- Two of these hold the root of each drone arm, a thin tube of 30 mm outside diameter, between two flat plates. 3,600 a year.
- Datum: the tube's axis, midway between the plates, which are 38 mm apart.
- Both plates have 3.2 mm holes 18.5 mm either side of the axis. The lower one has another on the axis at the inner clamp, where the tube has a 3.1 mm hole facing down.
- The clamps stand 31 mm apart along the tube. A circuit board ends 9 mm or more inboard of the inner one's middle.
- Worst load: 70 N at the arm's end, 248 mm beyond the outer clamp. That puts 560 N on the inner clamp and 630 N on the outer, up or down.
- The tube must slide out while both plates stay on, then go back to the same place.

An arm that slides out between fixed plates needs a grip that opens without splitting the part, so this is a one-piece slit collar, 44 x 38 x 7 mm. It fills the gap between the plates and passes the 630 N to them directly.

The bore is 30.05 mm, with a chamfered mouth. A 2 mm slit on one side, 8 mm below the axis, is closed by the M3 bolt that comes up through the lower plate. It passes freely through the lower jaw and threads in above the slit. At 0.8 N m it pulls with about 0.8 / (0.2 × 0.003) = 1,300 N.

Three more M3 holes are tapped blind from the top and bottom faces. Another, on the axis, opens into the bore for the screw that enters the tube and locates it. Inner and outer clamps are alike, so there is one part to stock. It is milled from 6061, bored and slit while a carrier still holds it in shape. Four 4 mm holes lighten the corners.

CAD program (FreeCAD, mm):

```python
"""Root clamp. A slit collar between the plates; the tube comes in down z, and y is up. The pinch bolt takes 0.8 N m."""

import FreeCAD as App
import Part
from FreeCAD import Vector

CLEAR_M3 = 3.2
TUBE_D = 30
CLAMP_BORE = TUBE_D + 0.05
CLAMP_W, CLAMP_T, CLAMP_SLIT, CLAMP_SLIT_Z = 44, 7, 2, -8
CLAMP_TAP, CLAMP_DRILL, CLAMP_PINCH_REACH = 7.5, 9.5, 12  # depths of the M3 holes; the pinch bolt's goes so much further
CLAMP_BOLT = 18.5
CLAMP_EYE_D, CLAMP_EYE = 4, (12.5, 15.3)  # lightening holes
BORE_LEAD_IN = 0.5
PLATE_GAP = 38


def corners(x, y):
    return [(i * x, j * y) for i, j in ((1, 1), (-1, 1), (-1, -1), (1, -1))]


def drill(shape, points, d):
    for x, y in points:
        shape = shape.cut(Part.makeCylinder(d / 2, CLAMP_T, Vector(x, y, -CLAMP_T / 2)))
    return shape


def clamp_outline():
    plate = Part.makeBox(CLAMP_W, PLATE_GAP, CLAMP_T, Vector(-CLAMP_W / 2, -PLATE_GAP / 2, -CLAMP_T / 2))
    return plate.makeFillet(1, [e for e in plate.Edges if e.BoundBox.ZLength > CLAMP_T / 2])


CLAMP_HOLES = [(CLAMP_BOLT, 1, 0), (-CLAMP_BOLT, 1, 0), (-CLAMP_BOLT, -1, 0), (CLAMP_BOLT, -1, CLAMP_PINCH_REACH)]
CLAMP_JAW = PLATE_GAP / 2 + CLAMP_SLIT_Z

part = drill(clamp_outline(), [(0, 0)], CLAMP_BORE)
bore_rim = [
    e
    for e in part.Edges
    if isinstance(e.Curve, Part.Circle) and abs(e.Curve.Radius - CLAMP_BORE / 2) < 1e-4 and e.CenterOfMass.z > 0
]
part = part.makeChamfer(BORE_LEAD_IN, bore_rim)
part = drill(part, corners(*CLAMP_EYE), CLAMP_EYE_D)
part = part.cut(Part.makeBox(CLAMP_W, CLAMP_SLIT, CLAMP_T, Vector(0, CLAMP_SLIT_Z - CLAMP_SLIT / 2, -CLAMP_T / 2)))

for x, face, further in CLAMP_HOLES:
    start, inward = Vector(x, face * PLATE_GAP / 2, 0), Vector(0, -face, 0)
    part = part.cut(Part.makeCylinder(3 / 2, CLAMP_TAP + further, start, inward))  # M3
    part = part.cut(Part.makeCylinder(2.5 / 2, CLAMP_DRILL + further, start, inward))

# M3, for the screw that locates the tube
part = part.cut(Part.makeCylinder(3 / 2, PLATE_GAP / 2, Vector(0, -PLATE_GAP / 2, 0), Vector(0, 1, 0)))
part = part.cut(Part.makeCylinder(CLEAR_M3 / 2, CLAMP_JAW, Vector(CLAMP_BOLT, -PLATE_GAP / 2, 0), Vector(0, 1, 0)))

result = part.removeSplitter()
Part.show(result)
```
